This is the middle of a hobby servo's case, between covers at heights 5.4 and 27 (20.2x40.8 mm), with four 2 mm screws at 15.6x36.2. On its centre line (y from mid-length, heights from floor) it carries a 15x16 mm motor at y -10.05, face at 20, with 5 mm boss, M1.6 threads 11 apart and a 3.8 mm pinion whose shaft ends at 23.4; 1.5 mm pins at y -1 (19 to 36.8) and -10.6 (25 to 36.8); a 6 mm bearing bore at y 10.3 from 25.6; below it a 13 mm potentiometer, 15 to 20, 4 mm shaft up, with a 7 mm wide terminal tab that reaches 8 mm to +x, clamped from below by a 2x5 mm thread-forming flange screw at x 3.7, y 2.4; a 17.2x20 mm board, top at 11.6, from y -1.1; and a 5.8x3.5 mm lead seal at the lower rim. Wheels of 15.4, 16.1 and 17.75 mm turn there from 21.7, 23.3 and 25.6, the second hollow to 29.8 (7.2 mm inside), with 130 N across the bearing; 200,000 yearly.

All the axes stand on one 1.2 mm deck, so a single moulding sets their distances at the lower end. PA6-GF30 is stiff enough for the 130 N on the bearing, and injection moulding forms the seats without machining.

The end pin stands almost over the motor pinion. A hood therefore covers the pinion, open toward the first wheel, and a 4.4 mm tower on its roof holds the pin over 4.8 mm. The first wheel drops in past a flat on both, which leaves the socket about 0.9 mm of wall.

Pin holes are 1.52 mm, with three crush ribs at 1.4 mm to grip. The bearing slips on a 5.98 mm spigot, bored for the potentiometer's shaft. Ribs 3.6 mm high stiffen the deck round it.

Below, a round pocket leaves the potentiometer 0.3 mm to each side for centring. Six ramped ribs grip the board's edges and ledges stop it at 11.6. The lead's notch opens at the lower rim, so the seal pushes in. A 2.5 mm lip guides the top cover.

The part in FreeCAD (millimetres):

```python
"""Middle case."""

import FreeCAD as App
import Part
from FreeCAD import Vector
from math import cos, radians, sin, tan

CASE_W, CASE_L, CASE_R = 20.2, 40.8, 1.2  # at the upper seam
LOWER_SEAM = 5.4
UPPER_SEAM = 27
DRAFT, SHORT_DRAFT = 0.5, 1
BLEND_R = 0.3
CORNER_R = 0.6
WALL = 0.95  # at the seams
UPPER_LIP_H = 2.5
LIP_T = 0.9
LIP_PLAY = 0.1
LIP_DIP = 6.5
SEAM_GAP, SEAM_DEPTH = 0.1, 0.3
LOWER_INSET = (UPPER_SEAM - LOWER_SEAM) * tan(radians(DRAFT))
DECK_UNDER, DECK = 20, 21.2  # gear deck
OUTPUT_Y = 10.3
OUTPUT_CENTRES, PIN_CENTRES, MOTOR_CENTRES = 11.3, 9.6, 9.05
MIDDLE_Y = OUTPUT_Y - OUTPUT_CENTRES
END_Y, MOTOR_Y = MIDDLE_Y - PIN_CENTRES, MIDDLE_Y - MOTOR_CENTRES
SCREW_X, SCREW_Y = 15.6, 36.2
PILOT_D = 1.7
SCREW_CLEAR = 2.2
POST_R = 2.1
FIRST_WHEEL_TIP_D = 15.4
SECOND_WHEEL_TIP_D = 16.1
OUTPUT_WHEEL_TIP_D = 17.75
FIRST_WHEEL_W, SECOND_WHEEL_W, THIRD_WHEEL_W, OUTPUT_WHEEL_W = 1, 1.7, 3.2, 5.8
END_PLAY = 0.1
WHEEL_GAP = 0.6
GEAR_ROOM = 0.2
DROP_ROOM = 0.15
FIRST_Z = DECK + 0.5  # on a pad, which leaves room for the stubs of its gates
SECOND_Z = FIRST_Z + FIRST_WHEEL_W + WHEEL_GAP
OUTPUT_Z = SECOND_Z + SECOND_WHEEL_W + WHEEL_GAP
GEAR_TOP = OUTPUT_Z + OUTPUT_WHEEL_W + WHEEL_GAP + THIRD_WHEEL_W
SECOND_PINION_W = THIRD_WHEEL_W + WHEEL_GAP
BELL_ROOF = 1.6
PIN_D, MIDDLE_PIN_L, END_PIN_L, PIN_TOP = 1.5, 17.8, 11.8, 36.8  # needle rollers DIN 5402-3
PIN_BOSS_D = 3.6
PIN_FLOOR = 1
TOWER_D, TOWER_TOP = 4.4, GEAR_TOP - SECOND_PINION_W - BELL_ROOF  # it carries the end pin and the second gear
SEAT_PLAY = 0.02
BEARING_SLIP = 0.02
CRUSH = 0.1
CRUSH_RIB_R = 0.25
PIN_RIBS = 3
LEAD_IN = 0.3
BEARING_BORE = 6
BEARING_W = 2.5
RIB_T = 1
RIB_TIP = 0.85
DECK_RIB_T = 1.3
DECK_RIB_H = 3.6
HOOD_D, HOOD_ROOM_D, HOOD_CEILING, HOOD_DRAFT, SPIGOT_FOOT_D, SPIGOT_BORE = 6.9, 4.7, 23.9, 4, 6.7, 4.4
PARTITION_Y, PARTITION_END = -1.8, 9.6
MOTOR_D = 15
MOTOR_BOSS_D = 5
MOTOR_SCREW_D = 1.6
MOTOR_SCREWS = 11
MOTOR_PLAY = 0.02
POT_D = 13
POT_H = 5
POT_TAB_W = 7
POT_TAB_R = 8
POT_FLOAT = 0.3
POT_SCREW_R = 8.7
POT_SCREW_ANGLE = -65
POT_SCREW_AT = (POT_SCREW_R * cos(radians(POT_SCREW_ANGLE)), OUTPUT_Y + POT_SCREW_R * sin(radians(POT_SCREW_ANGLE)))
POT_BACK = DECK_UNDER - POT_H
BOARD_W = 17.2
BOARD_FRONT = -1.1
BOARD_BACK = 18.9
BOARD_T = 1
BOARD_Z = 10.6
FRONT_LEDGE_X = 6.4
BACK_LEDGE_X = 4
LEDGE_LAP = 1
BOARD_GRIP, BOARD_RIB_R, BOARD_RIB_RAMP, BOARD_RIB_Y = 0.04, 0.5, 0.9, (4.6, 13)  # crush ribs on all four edges
NECK_W = 5.8
NECK_H = 3.2
LEAD_Z = LOWER_SEAM + NECK_H / 2
END_WALL_Y = CASE_L / 2 - LOWER_INSET
UP = Vector(0, 0, 1)


def edges_at(shape, z):
    """The level edges at height z."""
    return [e for e in shape.Edges if abs(e.CenterOfMass.z - z) < 0.001]


def drafted_round(radius, x, y, z, amount, draft_angle):
    """A round from height z along z; a positive angle narrows it away from there."""
    end_radius = radius - abs(amount) * tan(radians(draft_angle))
    return Part.makeCone(radius, end_radius, abs(amount), Vector(x, y, z), UP if amount > 0 else -UP)


def drafted_block(x1, x2, y1, y2, z, amount, draft_angle):
    """A block from height z along z; a positive angle narrows it away from there."""
    wires = []
    for level, d in ((z, 0), (z + amount, abs(amount) * tan(radians(draft_angle)))):
        a, b = Vector(x1 + d, y1 + d, level), Vector(x2 - d, y1 + d, level)
        c, e = Vector(x2 - d, y2 - d, level), Vector(x1 + d, y2 - d, level)
        wires.append(Part.makePolygon([a, b, c, e, a]))
    return Part.makeLoft(wires, True, True)


def lead_in_hole(d, y, mouth, depth):
    """A hole with a lead-in at its mouth; depth counts upward."""
    axis = UP if depth > 0 else -UP
    hole = Part.makeCylinder(d / 2, abs(depth), Vector(0, y, mouth), axis)
    return hole.fuse(Part.makeCone(d / 2 + LEAD_IN, d / 2, LEAD_IN, Vector(0, y, mouth), axis))


def crush_ribs(crest_d, count, y, bottom, top, first=90):
    """Round ribs along an upright bore, with their crests on crest_d; one lies at the angle first."""
    r = crest_d / 2 + CRUSH_RIB_R
    angles = [radians(first + i * 360 / count) for i in range(count)]
    return [Part.makeCylinder(CRUSH_RIB_R, top - bottom, Vector(r * cos(a), y + r * sin(a), bottom)) for a in angles]


def arc_points(x, y, radius, start, end):
    return [(x + radius * cos(radians(a)), y + radius * sin(radians(a))) for a in (start, (start + end) / 2, end)]


def case_outline(z, inset, posts=0, corner_r=0):
    """The case in plan, drawn in by inset; posts is the radius that is left round each case screw, corner_r its blend into the walls."""
    x, y = CASE_W / 2 - inset, CASE_L / 2 - inset
    # One corner, from the side wall to the end wall: two points make a line, three an arc
    if posts:
        screw_x, screw_y = SCREW_X / 2, SCREW_Y / 2
        post_x, post_y = screw_x - posts, screw_y - posts
        corner = [
            [(x - corner_r, post_y), (screw_x, post_y)],
            arc_points(screw_x, screw_y, posts, 270, 180),
            [(post_x, screw_y), (post_x, y - corner_r)],
        ]
        if corner_r:
            side_blend = arc_points(x - corner_r, post_y - corner_r, corner_r, 0, 90)
            end_blend = arc_points(post_x - corner_r, y - corner_r, corner_r, 0, 90)
            corner = [side_blend] + corner + [end_blend]
    else:
        r = max(CASE_R - inset, 0.5)
        corner = [arc_points(x - r, y - r, r, 0, 90)]
    corners = []
    for side, end in ((1, 1), (-1, 1), (-1, -1), (1, -1)):
        path = [[Vector(side * px, end * py, z) for px, py in points] for points in corner]
        if side * end < 0:
            path = [points[::-1] for points in path[::-1]]
        corners.append(path)
    edges = []
    for i, path in enumerate(corners):
        for points in path:
            curve = Part.Arc(*points) if len(points) == 3 else Part.LineSegment(*points)
            edges.append(curve.toShape())
        edges.append(Part.LineSegment(path[-1][-1], corners[(i + 1) % 4][0][0]).toShape())
    return Part.Wire(edges)


def drafted_case(z, amount, inset, posts=0, corner_r=0, end_r=0):
    """The case outline run from height z along z and narrowed by the draft. end_r rounds the far edge."""
    d = abs(amount) * tan(radians(DRAFT))
    start = case_outline(z, inset, posts, corner_r)
    end = case_outline(z + amount, inset + d, posts + d if posts else 0, corner_r - d if corner_r else 0)
    solid = Part.makeLoft([start, end], True, True)
    if end_r:
        solid = solid.makeFillet(end_r, edges_at(solid, z + amount))
    return solid


def lip(seam, inset, height):
    """The lip, with its lead-in, that stands inside a wall whose outside is drawn in by inset; it stops short of the corner posts."""
    rim = Part.Face(case_outline(seam, inset + WALL + LIP_PLAY)).extrude(UP * height)
    rim = rim.makeChamfer(LEAD_IN, edges_at(rim, seam + height))
    rim = rim.cut(Part.Face(case_outline(seam, inset + WALL + LIP_T)).extrude(UP * height))
    r = POST_R + CORNER_R
    for x, y in screw_places():
        corner = Vector(x + (r if x > 0 else -r) - 2 * r, y + (r if y > 0 else -r) - 2 * r, seam)
        rim = rim.cut(Part.makeBox(4 * r, 4 * r, height, corner))
    return rim


def screw_places():
    return [(x, y) for x in (-SCREW_X / 2, SCREW_X / 2) for y in (-SCREW_Y / 2, SCREW_Y / 2)]


def board_rib(x, y):
    """A crush rib that hangs from the deck, with a ramp under the board."""
    profile = Part.makePolygon([
        Vector(0, 0, BOARD_Z - BOARD_RIB_RAMP),
        Vector(BOARD_RIB_R / 10, 0, BOARD_Z - BOARD_RIB_RAMP),
        Vector(BOARD_RIB_R, 0, BOARD_Z),
        Vector(BOARD_RIB_R + (DECK_UNDER - BOARD_Z) * tan(radians(DRAFT)), 0, DECK_UNDER),
        Vector(0, 0, DECK_UNDER),
        Vector(0, 0, BOARD_Z - BOARD_RIB_RAMP),
    ])
    return Part.Face(profile).revolve(Vector(0, 0, 0), UP, 360).translated(Vector(x, y, 0))


rim_top, lip_top = UPPER_SEAM - SEAM_GAP, UPPER_SEAM + UPPER_LIP_H
middle_floor, end_floor, ledge = PIN_TOP - MIDDLE_PIN_L, PIN_TOP - END_PIN_L, BOARD_Z + BOARD_T
pocket_r, pocket_mouth, rib_inset = POT_D / 2 + POT_FLOAT, POT_BACK + END_PLAY, BOARD_RIB_R - BOARD_GRIP

case = drafted_case(rim_top, LOWER_SEAM - rim_top, 0)

# Seat and lip for the top cover, gear room above the deck and motor room below it
case = case.fuse(Part.Face(case_outline(rim_top, SEAM_DEPTH)).extrude(UP * SEAM_GAP))
case = case.cut(drafted_case(UPPER_SEAM, DECK - UPPER_SEAM, WALL + LIP_T, POST_R, end_r=BLEND_R))
upper_lip = lip(UPPER_SEAM, 0, UPPER_LIP_H)
# the lip breaks off beside the output wheel and the second wheel
upper_lip = upper_lip.cut(Part.makeBox(CASE_W, LIP_DIP, UPPER_LIP_H, Vector(-CASE_W / 2, OUTPUT_Y - LIP_DIP / 2, UPPER_SEAM)))
upper_lip = upper_lip.cut(Part.makeBox(LIP_DIP, CASE_L, UPPER_LIP_H, Vector(-LIP_DIP / 2, -CASE_L / 2, UPPER_SEAM)))
case = case.fuse(upper_lip).removeSplitter()
# room round the output wheel
case = case.cut(drafted_round(OUTPUT_WHEEL_TIP_D / 2 + GEAR_ROOM, 0, OUTPUT_Y, OUTPUT_Z - WHEEL_GAP, lip_top - OUTPUT_Z + WHEEL_GAP, -DRAFT))
# room for the second wheel in the end wall
wheel_room = drafted_round(SECOND_WHEEL_TIP_D / 2 + GEAR_ROOM, 0, END_Y, DECK, UPPER_SEAM - DECK, -DRAFT)
case = case.cut(wheel_room.common(Part.makeBox(LIP_DIP, CASE_L, UPPER_SEAM - DECK, Vector(-LIP_DIP / 2, -CASE_L / 2, DECK))))
case = case.cut(drafted_case(LOWER_SEAM, DECK_UNDER - LOWER_SEAM, LOWER_INSET + WALL, POST_R, CORNER_R, BLEND_R))

# Partition, ledges and ribs for the board, and potentiometer pocket
partition_x = CASE_W / 2 - WALL
case = case.fuse(drafted_block(-partition_x, partition_x, PARTITION_Y - RIB_TIP / 2, PARTITION_Y + RIB_TIP / 2,
                               PARTITION_END, DECK_UNDER - PARTITION_END, -DRAFT)).removeSplitter()
ledges = []
for x, start, end in ((FRONT_LEDGE_X, PARTITION_Y, BOARD_FRONT + LEDGE_LAP), (BACK_LEDGE_X, BOARD_BACK - LEDGE_LAP, END_WALL_Y - WALL / 2)):
    for middle in (-x, x):
        ledges.append(drafted_block(middle - RIB_TIP / 2, middle + RIB_TIP / 2, start, end, ledge, DECK_UNDER - ledge, -DRAFT))
case = case.fuse(ledges).removeSplitter()
rib_places = [(0, BOARD_FRONT - rib_inset), (0, BOARD_BACK + rib_inset)]
rib_places += [(side * (BOARD_W / 2 + rib_inset), y) for side in (-1, 1) for y in BOARD_RIB_Y]
case = case.fuse([board_rib(x, y) for x, y in rib_places]).removeSplitter()
# the potentiometer stands proud, so that its screw clamps it
pocket_h = DECK_UNDER - pocket_mouth
rib_half = (RIB_T + BLEND_R) / 2
case = case.fuse([
    drafted_round(pocket_r + RIB_T, 0, OUTPUT_Y, pocket_mouth, pocket_h, -DRAFT),
    drafted_block(-rib_half, rib_half, OUTPUT_Y, END_WALL_Y - WALL / 2, pocket_mouth, pocket_h, -DRAFT),
    drafted_round(POST_R, *POT_SCREW_AT, pocket_mouth, pocket_h, -DRAFT),
]).removeSplitter()
mouth_r = pocket_r + POT_H * tan(radians(DRAFT))
pocket = Part.makePolygon([Vector(x, OUTPUT_Y, z) for x, z in (
    (0, pocket_mouth), (mouth_r + LEAD_IN, pocket_mouth), (mouth_r, pocket_mouth + LEAD_IN),
    (pocket_r, DECK_UNDER), (0, DECK_UNDER), (0, pocket_mouth))])
case = case.cut(Part.Face(pocket).revolve(Vector(0, OUTPUT_Y, 0), UP, 360))
# gap for the terminal tab
tab_half = POT_TAB_W / 2 + POT_FLOAT
case = case.cut(drafted_block(0, POT_TAB_R, OUTPUT_Y - tab_half, OUTPUT_Y + tab_half, POT_BACK, POT_H, DRAFT))
boss_z = middle_floor - PIN_FLOOR
boss = Part.makeCylinder(PIN_BOSS_D / 2, DECK_UNDER - boss_z, Vector(0, MIDDLE_Y, boss_z))
boss = boss.cut(Part.makeCylinder(MOTOR_D / 2 + END_PLAY, DECK_UNDER - boss_z, Vector(0, MOTOR_Y, boss_z)))
case = case.fuse(boss).removeSplitter()
case = case.cut(Part.makeCylinder(PILOT_D / 2, DECK - POT_BACK, Vector(*POT_SCREW_AT, POT_BACK)))

# Hood over the motor pinion, and on it the tower for the end pin; the first wheel drops in past their flat, which leaves the socket a wall of 0.9
case = case.fuse(drafted_round(HOOD_D / 2, 0, END_Y, DECK, end_floor - DECK, SHORT_DRAFT))
case = case.fuse(drafted_round(TOWER_D / 2, 0, END_Y, end_floor, TOWER_TOP - end_floor, SHORT_DRAFT)).removeSplitter()
case = case.cut(drafted_round(FIRST_WHEEL_TIP_D / 2 + DROP_ROOM, 0, MIDDLE_Y, DECK, TOWER_TOP - DECK, -DRAFT))

# Spigot of the lower bearing, on a foot that is its shoulder all round
case = case.fuse(drafted_round(SPIGOT_FOOT_D / 2, 0, OUTPUT_Y, DECK, OUTPUT_Z - DECK, DRAFT))
spigot = Part.makeCylinder((BEARING_BORE - BEARING_SLIP) / 2, BEARING_W - END_PLAY, Vector(0, OUTPUT_Y, OUTPUT_Z))
spigot = spigot.makeChamfer(LEAD_IN, edges_at(spigot, OUTPUT_Z + BEARING_W - END_PLAY))
case = case.fuse(spigot).removeSplitter()

# Stiffening ribs and the thrust pad of the first gear
case = case.fuse([
    drafted_block(-partition_x, partition_x, OUTPUT_Y - DECK_RIB_T / 2, OUTPUT_Y + DECK_RIB_T / 2, DECK, DECK_RIB_H, DRAFT),
    drafted_block(-DECK_RIB_T / 2, DECK_RIB_T / 2, OUTPUT_Y, CASE_L / 2 - WALL, DECK, DECK_RIB_H, DRAFT),
]).removeSplitter()
case = case.fuse(Part.makeCylinder(PIN_BOSS_D / 2, FIRST_Z - DECK, Vector(0, MIDDLE_Y, DECK))).removeSplitter()

# Holes
case = case.cut(drafted_round(SPIGOT_BORE / 2, 0, OUTPUT_Y, DECK_UNDER, OUTPUT_Z + BEARING_W - DECK_UNDER, DRAFT))
case = case.cut(lead_in_hole(MOTOR_BOSS_D + MOTOR_PLAY, MOTOR_Y, DECK_UNDER, DECK - DECK_UNDER))
case = case.cut(drafted_round(HOOD_ROOM_D / 2, 0, MOTOR_Y, DECK, HOOD_CEILING - DECK, HOOD_DRAFT))
for x in (-MOTOR_SCREWS / 2, MOTOR_SCREWS / 2):
    case = case.cut(Part.makeCylinder(MOTOR_SCREW_D / 2 + 0.1, DECK - DECK_UNDER, Vector(x, MOTOR_Y, DECK_UNDER)))
for y, mouth, floor, thick_side in ((MIDDLE_Y, FIRST_Z, middle_floor, 90), (END_Y, TOWER_TOP, end_floor, -90)):
    case = case.cut(lead_in_hole(PIN_D + SEAT_PLAY, y, mouth, floor - mouth))
    case = case.fuse(crush_ribs(PIN_D - CRUSH, PIN_RIBS, y, floor, mouth - LEAD_IN - END_PLAY, thick_side)).removeSplitter()
halfway = (LOWER_SEAM + UPPER_SEAM) / 2
for end in (LOWER_SEAM, UPPER_SEAM):
    for x, y in screw_places():
        case = case.cut(drafted_round(SCREW_CLEAR / 2, x, y, halfway, end - halfway, -DRAFT))

# Notch for the cable grommet
foot = (NECK_W + 0.1) / 2
head = foot - NECK_H * tan(radians(SHORT_DRAFT))
notch = Part.makePolygon([Vector(x, END_WALL_Y - 2 * WALL, z) for x, z in (
    (-foot, LEAD_Z - NECK_H / 2), (foot, LEAD_Z - NECK_H / 2), (head, LEAD_Z + NECK_H / 2),
    (-head, LEAD_Z + NECK_H / 2), (-foot, LEAD_Z - NECK_H / 2))])
case = case.cut(Part.Face(notch).extrude(Vector(0, 4 * WALL, 0)))

result = case.removeSplitter()
Part.show(result)
```
